At each corner of the robot an end cover meets a side cover. This part joins them behind the seam, stands the floating bumper ring on a rubber mount, trips a switch and then stops the ring.

x runs inward from the covers' inner face, y from the seam toward the robot's middle, z up from the floor.

- Covers: M4 screws at y = ±10, z = 43 and 181. The end cover starts to curve at y = -18.
- Mount: M6 stud, 10 long, pointing up at x = 20.8, y = 0; its top face is at z = 155.
- Switch: plunger tip at x = 5, y = 34 to 38, z = 157; it must be met after 2 mm.
- Frame: a 3 mm cross wall with its outer face at y = 28 and its end at x = 8, z = 127 to 199. The ring must land on it after 5 mm sideways and 10 lengthways, steel on steel.

The mount pushes back with up to 80 N. Two per robot, 300 a year; the other two corners are mirrored.

The switch sets the thickness: its tip is at x = 5 and must be met after 2 mm, so the plate's inner face is at 3. I use 3 mm S235, laser-cut, bent once and powder coated. The same face then meets the cross wall's end after 5 mm.

The main strip runs from y = -18 to 20 and from z = 33 to 191, and takes four M4 clinch nuts for the covers. A tongue reaches on to y = 50 at the switch's height. The ring can slide 10 mm lengthways, and the plunger at 38 must still find metal.

The mount needs a level seat, so a tab is bent inward out of the plate itself, 32 long, with its underside at z = 155 and an M6 clinch nut over the stud. Its edge at y = 18 is 10 from the cross wall, and so is the lengthways stop.

The notch that the tab leaves weakens the plate; about 15 mm of metal remains beside its lower corner, sloped at 45° into the tongue.

The part in build123d (millimetres):

```python
"""Left seam plate."""

from functools import cache
from build123d import *

LEFT = (1, 0, 0)
RIGHT = (-1, 0, 0)
UP = (0, 0, 1)
SIDES = (1, -1)
CLINCH = {4: (5.4, 7.9, 2), 5: (6.4, 8.7, 2), 6: (8.7, 11, 4)}  # self-clinching nuts: hole, body, height
WIDTH = 600
SKIN = 1.2
COVER_SEAM_Y = 328
SEAM_SCREW = 10
COVER_SCREW_Z = (43, 181)
FRAME_T = 3
BULKHEAD_Y = 297
END_GIVE = 10
MOUNT = (20, 25)
MOUNT_AT = (278, -328, 130)
SEAM_PLATE_Y, SEAM_PLATE_Z, TONGUE_Y, TONGUE_Z, TAB_L = (308, 346), (33, 191), 278, (130, 173), 32
INNER_X = WIDTH / 2 - SKIN
OUTER_Y = BULKHEAD_Y + FRAME_T
SEAM_X = INNER_X - FRAME_T
TAB_Z = MOUNT_AT[2] + MOUNT[1]


def on(point, way=UP, x_dir=None):
    """A place at point whose z runs along way."""
    return Location(Plane(origin=point, z_dir=way, x_dir=x_dir))


def holes(spots, d, way=UP, depth=None):
    with Locations(*[on(spot, way) for spot in spots]):
        Hole(d / 2, depth)


def block(x, y, z, mode=Mode.ADD):
    with Locations((sum(x) / 2, sum(y) / 2, sum(z) / 2)):
        Box(abs(x[1] - x[0]), abs(y[1] - y[0]), abs(z[1] - z[0]), mode=mode)


def bent(points, t, plane, radii=None):
    """The section of a sheet that lies to the left of a line; radii are the inside ones, t if left out."""
    line = [Vector(p) for p in points]
    ways = [(b - a).normalized() for a, b in zip(line, line[1:])]
    lefts = [Vector(-w.Y, w.X) for w in ways]
    other = [p + (a + b) * (t / (1 + a.dot(b))) for p, a, b in zip(line, lefts[:1] + lefts, lefts + lefts[-1:])]
    turns = [(r, a.cross(b).Z > 0) for r, a, b in zip(radii or [t] * len(line), ways, ways[1:])]
    with BuildSketch(plane) as section:
        with BuildLine():
            FilletPolyline(*line, radius=[r + t * left for r, left in turns])
            FilletPolyline(*other, radius=[r + t * (not left) for r, left in turns])
            Line(line[0], other[0])
            Line(line[-1], other[-1])
        make_face()
    return section.sketch


def flange(corner, inward, along_wall, length, reach, t):
    """A square flange bent from a wall's edge, with a relief at each end; corner is the middle of its outer corner."""
    plane = Plane(origin=corner, x_dir=inward, z_dir=Vector(inward).cross(Vector(along_wall)))
    with Locations(plane * Pos(t / 2, -5)):
        Box(t + 0.2, 2.5 * t + 5, length + 2 * max(t, 1.5), align=(Align.CENTER, Align.MIN, Align.CENTER), mode=Mode.SUBTRACT)
    extrude(bent([(0, 2.5 * t), (0, 0), (reach, 0)], t, plane), length / 2, both=True)


SEAM_SCREWS = [(s * SEAM_SCREW - COVER_SEAM_Y, z) for s in SIDES for z in COVER_SCREW_Z]


def seam_plate():
    """Joins an end cover to a side cover, drawn at the front left. Its tab stands on a rubber mount and lands on the cross wall's face;
    its tongue presses the side's contact switch and lands on the cross wall's end.
    Here x and y start at the robot's middle, and x runs outward: the brief's x is 298.8 - x, its y is y + 328, and z is the same."""
    (near, far), (low, high), edge = SEAM_PLATE_Y, SEAM_PLATE_Z, OUTER_Y + END_GIVE
    corners = [(near, low), (far, low), (far, high), (TONGUE_Y + high - TONGUE_Z[1], high), (TONGUE_Y, TONGUE_Z[1]), (TONGUE_Y, TONGUE_Z[0]), (near, TONGUE_Z[0] - near + TONGUE_Y)]
    with BuildPart() as plate:
        with BuildSketch(Plane.YZ.offset(SEAM_X)):
            Polygon(*[(-y, z) for y, z in corners])
        extrude(amount=FRAME_T)
        block((SEAM_X, INNER_X), (FRAME_T - edge, -far), (TAB_Z - TAB_L, TAB_Z), Mode.SUBTRACT)
        flange((INNER_X, -(edge + far) / 2, TAB_Z), RIGHT, UP, far - edge, TAB_L, FRAME_T)
        holes([(*MOUNT_AT[:2], TAB_Z)], CLINCH[6][0], depth=5)
        holes([(INNER_X, *spot) for spot in SEAM_SCREWS], CLINCH[4][0], LEFT, 5)
    return plate.part


@cache
def make_left_seam_plate():  # at the front left and the rear right
    return seam_plate()


result = make_left_seam_plate()
```
